Floor of a hose-carrying drone's centre frame, 200 a year. Datum: centre, x aft, mm.

Above:
- arm blocks 190 out on the 45° diagonals: M6 at ±39 along, ±21 across; 8 mm pin 39 inboard
- M5 posts (±278,±95), (±95,±187)
- web tabs 30×4, 50 either side of (0,±187), (±278,0)
- boards: M4 (±70,0), (0,±70); M3 (-166±39,±53)
- units: M4 (146±42,±32), (±60,±138), (-239,±54)

Below:
- leg flanges 64×34: M6 (±190±24,±227)
- lance hanger: M5, x -190, -75, 20, 80, y ±41.5
- sensors (-232,±88), (230,88): M4 ±18 in x, 12 mm lead hole
- antennas M6 (-168,±186); button 22 (235,-88); grommet 20 (86,0)

The canopy seal's outer edge is an octagon through (±305,±135), (±205,±210). Each arm pulls its pin outward with 7.5 kN. The hanger brings 690 N down, 315 N aft. Spray gets in.

Every neighbour meets a flat face, so this is one laser-cut sheet with its threads tapped in a jig. A laser doesn't hold the pins' fit through 5 mm, so their four holes are cut small and reamed to 8.1 mm in the same jig. The arm pins set the material: 7.5 kN on an 8 mm pin in 5 mm sheet is 188 MPa of bearing pressure, which 7075-T6 carries. The same 5 mm gives the hanger's M5 screws six turns of thread, so no loose nuts lie under the electronics.

The outline follows the canopy seal. Only the legs reach further out, so two strips 76 mm wide run on to y = ±246 as ears, and the rest of the plate stays narrow. Corners are rounded to 12 mm. The web slots have 0.2 mm of play at each end of a tab, so four webs drop in together.

Four 6 mm holes at (±60, ±174) drain spray and let the bay breathe. The finished sheet is anodised.

CAD program (build123d, mm):

```python
"""Lower plate."""

import math
from build123d import *

ARM_Z = 600
ARM_ANGLES = {"rear right": 45, "front right": 135, "front left": 225, "rear left": 315}
CLEAR = {3: 3.4, 4: 4.5, 5: 5.5, 6: 6.6, 8: 9}  # ISO 273 clearance holes
CANOPY_X, CANOPY_Y, NOSE_Y, SIDE_X = 300, 205, 133, 203  # the rim's octagon
CANOPY_SCREW_X = 95
PLATE_GAP = 80
LOWER_T = 5
FLOOR_Z = ARM_Z - PLATE_GAP / 2
BELLY_Z = FLOOR_Z - LOWER_T
LOWER_OUT = 5
EAR_W, EAR_Y = 76, 246
BLOCK_R = 190
BLOCK_L = 100
BLOCK_FOOT = 22
BLOCK_SCREW_X = (BLOCK_L - BLOCK_FOOT) / 2
BLOCK_SCREW_Y = 21
SHEAR_PIN_D = 8
STANDOFF_X = 278
STANDOFF_Y = 95
POST_Y = 187
WEB_T = 4
TAB_W = 30
TAB_PITCH = 100
TAB_PLAY = 0.2
DRAIN_D = 6
DRAIN_AT = [(x, y) for x in (-60, 60) for y in (-174, 174)]
LEG_X = 190
SKID_Y = 260
SKID_Z = 16
SPLAY = 3.5
SOCKET_SCREW_X = 24
LEG_TOP = (BELLY_Z - SKID_Z) / math.cos(math.radians(SPLAY))  # from the skid's axis to the plate
LEG_TOP_Y = SKID_Y - LEG_TOP * math.sin(math.radians(SPLAY))
CHEEK_SCREW_XS, CHEEK_SCREW_Y = (-190, -75, 20, 80), 41.5
RELEASE_X = 70
RELEASE_BOLT = 16
GROMMET_D = 20
PDB_POST = 70
SWITCH_X = 146
SWITCH_Y = 32
SWITCH_FOOT = 42
HUB_BOARD_X = -166
HUB_BOARD_L = 88
HUB_BOARD_W = 116
HUB_BOARD_EDGE = 5
RADIO_X = -239
RADIO_FOOT = 54
REGULATOR_Y = 138
REGULATOR_FOOT = 60
SENSOR_AT = {"camera": (-232, 88), "front radar": (-232, -88), "height radar": (230, 88)}
SENSOR_SCREW, LEAD_HOLE = 18, 12
STOP_AT = (235, -88)
STOP_D = 22
AERIAL_AT = [(-168, -186), (-168, 186)]
SIDES = (1, -1)


def sin(degrees):
    return math.sin(math.radians(degrees))


def cos(degrees):
    return math.cos(math.radians(degrees))


ARMS = [Pos(0, 0, ARM_Z) * Rot(0, 0, a) for a in ARM_ANGLES.values()]
BLOCKS = [arm * Pos(BLOCK_R, 0, 0) for arm in ARMS]
BLOCK_HOLES = [(i * BLOCK_SCREW_X, j * BLOCK_SCREW_Y) for i in SIDES for j in SIDES]
BLOCK_SCREWS = [tuple((block * Pos(hole)).position)[:2] for block in BLOCKS for hole in BLOCK_HOLES]
SHEAR_PINS = [tuple((block * Pos(-BLOCK_SCREW_X, 0)).position)[:2] for block in BLOCKS]
STANDOFFS = [(i * STANDOFF_X, j * STANDOFF_Y) for i in SIDES for j in SIDES]
POSTS = [(i * CANOPY_SCREW_X, j * POST_Y) for i in SIDES for j in SIDES]
WEBS = [Rot(0, 0, a) * Pos(0, r, 0) for a, r in ((0, POST_Y), (90, STANDOFF_X), (180, POST_Y), (270, STANDOFF_X))]
SOCKET_SCREWS = [(i * LEG_X + s * SOCKET_SCREW_X, j * LEG_TOP_Y) for j in SIDES for i in SIDES for s in SIDES]
PDB_POSTS = [(PDB_POST * cos(a), PDB_POST * sin(a)) for a in range(0, 360, 90)]
HUB_BOARD_HOLES = [(i * (HUB_BOARD_L / 2 - HUB_BOARD_EDGE), j * (HUB_BOARD_W / 2 - HUB_BOARD_EDGE)) for i in SIDES for j in SIDES]
HUB_POSTS = [(HUB_BOARD_X + x, y) for x, y in HUB_BOARD_HOLES]
UNIT_SCREWS = [(SWITCH_X + i * SWITCH_FOOT, j * SWITCH_Y) for j in SIDES for i in SIDES]
UNIT_SCREWS += [(RADIO_X, s * RADIO_FOOT) for s in SIDES] + [(i * REGULATOR_FOOT, j * REGULATOR_Y) for j in SIDES for i in SIDES]
SENSOR_SCREWS = [(x + s * SENSOR_SCREW, y) for x, y in SENSOR_AT.values() for s in SIDES]
CHEEK_SCREWS = [(x, s * CHEEK_SCREW_Y) for s in SIDES for x in CHEEK_SCREW_XS]
RELEASE_LEAD = (RELEASE_X + RELEASE_BOLT, 0)


def rim_outline(out=0):
    """The canopy's rim, grown by out."""
    with BuildSketch() as rim:
        half = [(CANOPY_X, -NOSE_Y), (CANOPY_X, NOSE_Y), (SIDE_X, CANOPY_Y), (-SIDE_X, CANOPY_Y)]
        Polygon(*half, *[(-x, -y) for x, y in half], align=None)
        if out:
            offset(amount=out, kind=Kind.INTERSECTION)
    return rim.sketch


def frame_holes():
    """Holes for the arm blocks, their pins and the posts, and the webs' slots."""
    with BuildSketch() as holes:
        with Locations(*BLOCK_SCREWS):
            Circle(CLEAR[6] / 2)
        with Locations(*SHEAR_PINS):
            Circle((SHEAR_PIN_D + 0.1) / 2)
        with Locations(*STANDOFFS, *POSTS):
            Circle(CLEAR[5] / 2)
        with Locations(*WEBS), GridLocations(TAB_PITCH, 0, 2, 1):
            Rectangle(TAB_W + 2 * TAB_PLAY, WEB_T + TAB_PLAY)
    return holes.sketch


LOWER_TAPS = {3: HUB_POSTS, 4: UNIT_SCREWS + PDB_POSTS, 5: CHEEK_SCREWS}

outline, holes = rim_outline(LOWER_OUT), frame_holes()
with BuildPart() as plate:
    with BuildSketch() as blank:
        add(outline)
        with GridLocations(2 * LEG_X, 0, 2, 1):
            Rectangle(EAR_W, 2 * EAR_Y)  # ears for the legs
        fillet(blank.vertices(), 12)
        add(holes, mode=Mode.SUBTRACT)
        for d, places in ((CLEAR[6], SOCKET_SCREWS + AERIAL_AT), (CLEAR[4], SENSOR_SCREWS), (DRAIN_D, DRAIN_AT),
                          (LEAD_HOLE, SENSOR_AT.values()), (GROMMET_D, [RELEASE_LEAD]), (STOP_D + 0.3, [STOP_AT]), *[(d, p) for d, p in LOWER_TAPS.items()]):
            with Locations(*places):
                Circle(d / 2, mode=Mode.SUBTRACT)
    extrude(amount=LOWER_T)

result = plate.part
```
